Inside a collet chuck, an adjustable stop sets how far the cutter's shank goes in, and leads coolant into the shank's end. Sizes in mm; z runs from the spindle's gauge line towards the cutter.

- Stop face adjustable from z 80 to z 105.
- Holder: M22x1.5 inside thread, z 37 to 74; a flat floor at z 74 with a 29 well ahead of it; a smooth 18 bore from z −3 to 30; a 17.75 passage behind that.
- The collet's rear reaches back to z 95.4, with a bore of 24 when closed.
- Coolant at 70 bar and 30 l/min, losing under 5 bar. It may leak neither round the stop nor past a chamfered shank pressed against it, up to 25 across.
- Turned with a 6 hexagon key from either end.
- 2,000 a year.

The seal has to stay in the smooth bore over 25 of travel, and that fixes the length. I put a 14 x 2 O-ring on a 17.8 tail, 77 behind the face, so it moves between z 3 and z 28. The whole screw is 81 long.

The thread ends 42 behind the face, which leaves 9 of full thread engaged at z 105. The head is 6 thick and lands on the floor exactly at z 80. At 23.5 across it slips inside the closed collet.

A 90 degree seat, 22.5 across, meets the shank's chamfer, or the end of a 25 shank on its rim. The 6.2 hole should lose about 3 bar; a 5 hole would lose about 7. It also guides the broach, which only has to cut the corners of the 6.1 hexagons.

I turn it from 42CrMo4 and harden it, so that the sockets and seat last.

The part in CadQuery (millimetres):

```python
"""Stop screw. Here z counts from the face that the shank meets, not from the gauge line; +z points to the cutter."""

from math import cos, radians, tan
import cadquery as cq

BREAK = 0.5
POINT = 140  # angle at the bottom of drilled holes
RELIEF_W, RELIEF_DEPTH = 3, 1.1  # groove between head and thread
STOP_D = 22
STOP_L, STOP_THREAD_END, STOP_BORE = 81, 42, 6.2
STOP_HEAD_D, STOP_HEAD_L = 23.5, 6  # the fully closed collet passes over it
CUP_D = 22.5  # a 90 degree seat that seals round the shank's end and feeds the tool's coolant holes
HEX_AF, HEX_DEPTH = 6.1, 8  # at both ends, for an ISO 2936 key of 6 through the collet or a drilled pull stud
TAIL_D, CENTRE_D, CENTRE_ANGLE = 17.8, 8, 60  # runs in the reamed bore; its centre hole leads the key in
RING_Z = -77
GLAND_D = 14.7
GLAND_W = 2.65
CUP_DEPTH = (CUP_D - STOP_BORE) / 2


def drill_tip(d, point=POINT):
    """Length of a drill's point."""
    return d / 2 / tan(radians(point / 2))


head, major, minor = STOP_HEAD_D / 2, STOP_D / 2, STOP_D / 2 - RELIEF_DEPTH
tail, bore, relief = TAIL_D / 2, STOP_BORE / 2, -STOP_HEAD_L - RELIEF_W

# Seat, head, relief, thread, tail with its gland, centre hole and coolant hole
screw = (
    cq.Workplane("XZ")
    .polyline([
        (bore, -CUP_DEPTH), (CUP_D / 2, 0), (head, 0), (head, -STOP_HEAD_L), (minor, -STOP_HEAD_L), (minor, relief),
        (major, relief - RELIEF_DEPTH), (major, major - tail - STOP_THREAD_END), (tail, -STOP_THREAD_END),
        (tail, RING_Z + GLAND_W / 2), (GLAND_D / 2, RING_Z + GLAND_W / 2),
        (GLAND_D / 2, RING_Z - GLAND_W / 2), (tail, RING_Z - GLAND_W / 2),
        (tail, BREAK - STOP_L), (tail - BREAK, -STOP_L), (CENTRE_D / 2, -STOP_L),
        (bore, drill_tip(CENTRE_D - STOP_BORE, CENTRE_ANGLE) - STOP_L),
    ])
    .close()
    .revolve(360, (0, 0, 0), (0, 1, 0))
)

# Sockets under the seat and in the tail
for end, depth in ((0, -CUP_DEPTH - HEX_DEPTH), (-STOP_L, HEX_DEPTH)):
    socket = cq.Workplane("XY", origin=(0, 0, end)).polygon(6, HEX_AF / cos(radians(30))).extrude(depth)
    screw = screw.cut(socket)

result = screw
```
